A toy kitten's right front leg is driven through its inner shell. Coordinates are in mm from the shoulder axis, with the paw swung 4.5° back from mid-swing: X to the tail, Y up, Z outward from the kitten's mid-plane.

The body's thrust ring, 23 to 27 mm across, ends at Z 34.6. The drive shaft ends in an 8.4 mm square from Z 34.8 to 39.3, turned 26.9° from X toward Y, with a 2.6 mm screw through it. It brings 1 N m when the leg is held in mid-swing.

The outer shell, with a lip 1 mm thick and 1.2 mm high set 1.1 mm in from its outline, meets this one on a plane through Z 43 at the axis that leans out 7° toward the paw. Its screw bosses end at (0, 0, 41), (7, −15, 42) and (−6, −53, 45.1); the last two take 2.2 mm screws. A 16 mm roller, 10.4 mm wide, sits on a 2 × 16 mm axle at (5, −63.8, 51). The outer shell's 2.4 mm pawl pin, at (12.4, −54.8), ends at Z 48.1; the pawl on it starts at Z 49.8. Yearly need: 100,000.

The shell passes the drive to the leg, so the shaft's square sits in a closed socket, 8.5 mm wide and 4.5 mm deep. At 1 N m the pressure at its corners is about 3 × 1,000/(8.4² × 4.5) = 9 MPa, which ABS bears. A 1.7 mm floor behind the socket is clamped between shaft and outer boss by the long screw.

The thigh is cut flat at Z 34.8, 0.2 mm off the thrust ring. It runs free in normal use and bears on the ring when the leg is pried.

Two deep wells take the other screws from this hidden side. One post holds the inner end of the axle and another steadies the tip of the pawl pin, so both are held at each end.

It is moulded in ABS with a 2.2 mm wall and drawn along the shoulder axis, so socket, wells and posts need no slides. A groove round the rim takes the outer shell's lip.

The part in FreeCAD (millimetres):

```python
"""Right front inner. Built with Z outward as in the brief, then mirrored: in the result outward is -Z, and the brief's Z 34.8 lies at -34.8."""

import math

import FreeCAD as App
import Part
from FreeCAD import Vector

WALL = 2.2  # of the shell
DRAFT = 0.6
SHUT_OFF = 3  # the window in the sole leans this much, since the mould's halves shut on each other along its edge
SINK = 0.5  # a skin's widest line lies this far past its parting, which gives the rim its draft
LIP, LIP_HIGH, LIP_PLAY = 1.0, 1.2, 0.1  # overlapping lip at the seams
REACH = 75  # ribs and bosses run this far along the pull, or until they meet the shell
LARGE_CLEAR = 2.8
SMALL_CLEAR, SMALL_WELL, SMALL_TUBE = 2.4, 4.6, 6.8
WELL_FLOOR = 2  # under each screw's head
GRID = 56  # spans of the net that a skin is laid through
FRONT_AXIS, HIND_AXIS = (-29, 72), (47, 72)
ENDS = ((-3, 23), (-21, -64.5))
ROWS = (  # two feet on the outline, and the height of the inner skin between them
    (-15, 19, 15, 19, 9), (-20, 2, 23, 4, 13), (-14, -14, 27, -14, 13), (-8, -27, 25, -32, 12),
    (-10, -39, 20, -49, 12), (-16, -44, 14, -63, 15), (-21.5, -48.5, 1, -69.5, 18), (-25, -57, -11, -68.5, 12))
PAD, SEAM, TOES, TRACK, STANCE = 34, 43, (-9, -58), 51, -4.5
SCREWS = ((-6, -53), (7, -15))
LEG_FULL, SPLAY, LEG_GAP = 0.05, 7, 0.8
TOE_CLEFT, TOE_DEPTH = 6.8, 2.3  # the two clefts lie this far from the seam
JOURNAL, KEY, KEY_LONG = 12, 8.4, 4.5  # the drive shaft's journal and its square end
ROLLER_DROP = 64  # each axle hangs plumb under its leg's axis in mid-swing, so all four rollers stay on the floor
ROLLER = 16
TYRE_WIDE = 3.5
RATCHET_WIDE = 3.4
ROLLER_WIDE = 2 * TYRE_WIDE + RATCHET_WIDE
PAWL_AT, PAWL_TURN, PAWL_PIN, PAWL_WIDE = (10.5, 5), 25, 2.4, 2.4  # from the roller's axle, turned up out of the heel
PIN, AXLE_LONG = 2, 16  # ISO 2338 pins
LEG_LEVER = 14.5
LEVER_TURN = math.degrees(math.asin(2 * LEG_LEVER / (HIND_AXIS[0] - FRONT_AXIS[0])))  # from this follows how the drive shaft's square is turned

ORIGIN, X, Z = Vector(0, 0, 0), Vector(1, 0, 0), Vector(0, 0, 1)


def polar(r, angle):
    return Vector(r * math.cos(math.radians(angle)), r * math.sin(math.radians(angle)), 0)


def slope(angle):
    return math.tan(math.radians(angle))


def ease(v):
    v = min(max(v, 0), 1)
    return v * v * (3 - 2 * v)


def closed_curve(values):
    """A closed cubic spline through the values, as a function of the turns round it."""
    n, c = len(values), list(values)
    for _ in range(30):
        c = [(6 * values[i] - c[i - 1] - c[(i + 1) % n]) / 4 for i in range(n)]

    def at(turn):
        i, f = math.floor(turn * n), turn * n % 1
        weights = (1 - f) ** 3, 3 * f**3 - 6 * f * f + 4, -3 * f**3 + 3 * f * f + 3 * f + 1, f**3
        return sum(w * c[(i + k - 1) % n] for k, w in enumerate(weights)) / 6
    return at


def surface():
    """The skin over the unit disc, whose edge is the outline: point(p, q, inset) lies that far under it."""
    feet = [complex(*ENDS[0]), *(complex(*r[:2]) for r in ROWS), complex(*ENDS[1]), *(complex(*r[2:4]) for r in ROWS[::-1])]
    outline, height = closed_curve(feet), closed_curve([0, *(r[4] for r in ROWS), 0, *(-r[4] for r in ROWS[::-1])])

    def at(p, q):
        out = math.hypot(p, q)
        k = math.sin(out * math.pi / 2) / (out or 1)
        turn, over = math.acos(min(max(p * k, -1), 1)) / math.tau, math.atan2(math.cos(out * math.pi / 2), q * k)
        a, b, swell = outline(turn), outline(-turn), 1 + LEG_FULL * math.sin(2 * over) ** 2
        spot = (a + b) / 2 + (a - b) / 2 * swell * math.cos(over)
        return Vector(spot.real, spot.imag, height(turn) * swell * math.sin(over) - SINK)

    def normal(p, q, step=0.002):
        return (at(p + step, q) - at(p - step, q)).cross(at(p, q + step) - at(p, q - step)).normalize()

    outward = math.copysign(1, normal(0, 0).z)

    def point(p, q, inset):
        spot = at(p, q) - normal(p, q) * (inset * outward) if inset else at(p, q)
        return Vector(spot.x, spot.y, -SINK) if math.hypot(p, q) > 0.9999 else spot
    return point


skin = surface()


def relief(spot):
    """Sculpts the leg's inner shell: the cleft between two toes, and the splay."""
    away = Vector(spot.x - TOES[0], spot.y - TOES[1], 0)
    cleft = math.exp(-((spot.z - TOE_CLEFT) / (3.3 if spot.z < TOE_CLEFT else 5)) ** 2)
    depth = TOE_DEPTH * cleft * ease((-away.x - 1) / 9) * ease((19 - away.y) / 6) / (away.Length or 1)
    spot = spot - away * depth
    return Vector(spot.x, spot.y, SEAM - spot.z - spot.y * slope(SPLAY))


def dome(inset=0):
    """The solid under the skin, or under the surface that lies inset inside it."""
    steps = [2 * k / GRID - 1 for k in range(GRID + 1)]
    grid = [[relief(skin(u * math.sqrt(1 - v * v / 2), v * math.sqrt(1 - u * u / 2), inset)) for v in steps] for u in steps]
    net = Part.BSplineSurface()
    net.approximate(grid, 3, 3, 2, 0.03, ParamType="ChordLength")
    top = net.toShape()
    base = Part.makeFace(top.OuterWire, "Part::FaceMakerBullseye")
    shell = Part.makeCompound([top, base])
    shell.sewShape()
    return Part.Solid(shell.Shells[0])


def within(inset):
    """The parting plane inside an inset of the outline."""
    # the curve starts in the roller's window, which keeps its seam out of the lip
    spots = [skin(*tuple(polar(1, 4 * k))[:2], inset) for k in range(57, 147)]
    curve = Part.BSplineCurve()
    curve.interpolate(Points=[relief(Vector(s.x, s.y, 0)) for s in spots], PeriodicFlag=True)
    return Part.Face(Part.Wire([curve.toShape()]))


def cone(at, d, z0, z1, draft=DRAFT):
    """A round pin along Z, d across at z0, that widens toward z1 by the draft."""
    long, foot = abs(z1 - z0), Vector(at[0], at[1], min(z0, z1))
    if draft:
        radii = [d / 2, d / 2 + long * slope(draft)]
        if z1 < z0:
            radii.reverse()
        pin = Part.makeCone(radii[0], radii[1], long, foot)
    else:
        pin = Part.makeCylinder(d / 2, long, foot)
    return pin.rotated(foot, Z, math.degrees(math.atan2(0.8, 0.6)))  # turns the seam away from the walls


def beyond():
    """All that lies to the outer side of the leg's parting plane."""
    box = Part.makeBox(400, 400, REACH, Vector(-200, -200, 0))
    return box.rotated(ORIGIN, X, -SPLAY).translated(Vector(0, 0, SEAM))


def screw_wells(at, tip):
    """Sinks a screw's head down a tube that ends at tip."""
    return [cone(at, SMALL_WELL, tip - WELL_FLOOR, tip - REACH),
            cone(at, SMALL_CLEAR, tip + 1, tip - WELL_FLOOR - 1, 0)]


def groove():
    way = Vector(0, 0, -(LIP_HIGH + 1.15))
    outer = within(WALL - LIP - 0.1 - LIP_PLAY).extrude(way)
    inner = within(WALL + 0.4).extrude(way)
    return outer.cut(inner).translated(Vector(0, 0, 1))


def thigh_flat(inset=0):
    return Part.makeBox(70, 68, PAD + LEG_GAP + inset, Vector(-35, -38, 0))


def socket(size, top, turn):
    """A square bar of that size at top, that widens down to Z 0 by the draft."""
    tip = size / 2
    root = tip + top * slope(DRAFT)
    bar = Part.makeWedge(-root, 0, -root, -tip, -tip, root, top, root, tip, tip)
    return bar.rotated(ORIGIN, X, 90).rotated(ORIGIN, Z, turn)


axle = polar(ROLLER_DROP, -90 - STANCE)
pawl = axle + App.Rotation(Z, PAWL_TURN).multVec(Vector(PAWL_AT[0], PAWL_AT[1], 0))
mid, face = TRACK, PAD + LEG_GAP

# Where the inner shell's tubes meet the outer shell's bosses: at the axis, the paw and the thigh.
hub, paw, thigh = face + KEY_LONG + 1.7, mid - ROLLER_WIDE / 2 - 0.7, SEAM - 1

fittings = cone((0, 0), JOURNAL + 3.4, hub, 0).multiFuse([
    cone(SCREWS[0], SMALL_TUBE, paw, 0),
    cone(SCREWS[1], SMALL_TUBE, thigh, 0),
    cone(axle, 4.4, mid - ROLLER_WIDE / 2 - 0.15, 0),
    cone(pawl, 4.4, mid - PAWL_WIDE / 2 - 0.2, 0),
])
fittings = fittings.cut(cone(pawl, PAWL_PIN + 0.1, mid - 7, mid))

# Opens the sole, and widens toward the seam.
half = ROLLER_WIDE / 2 + 0.5
roller_room = cone(axle, ROLLER + 0.8, mid - half, mid + half, SHUT_OFF)

room = dome(WALL).cut(thigh_flat(WALL)).fuse(roller_room).cut(fittings)

shell = dome()
for tool in [
    beyond(),
    thigh_flat(),
    room,
    groove(),
    cone(axle, PIN + 0.1, mid, mid - AXLE_LONG / 2 - 0.1, 0),
    socket(KEY + 0.1, face + KEY_LONG, LEVER_TURN - 90 - STANCE),  # socket for the drive shaft's square
    cone((0, 0), LARGE_CLEAR, face, hub + 1, 0),
    *screw_wells(SCREWS[0], paw),
    *screw_wells(SCREWS[1], thigh),
]:
    shell = shell.cut(tool)

result = shell.removeSplitter().mirror(ORIGIN, Z)
Part.show(result)
```
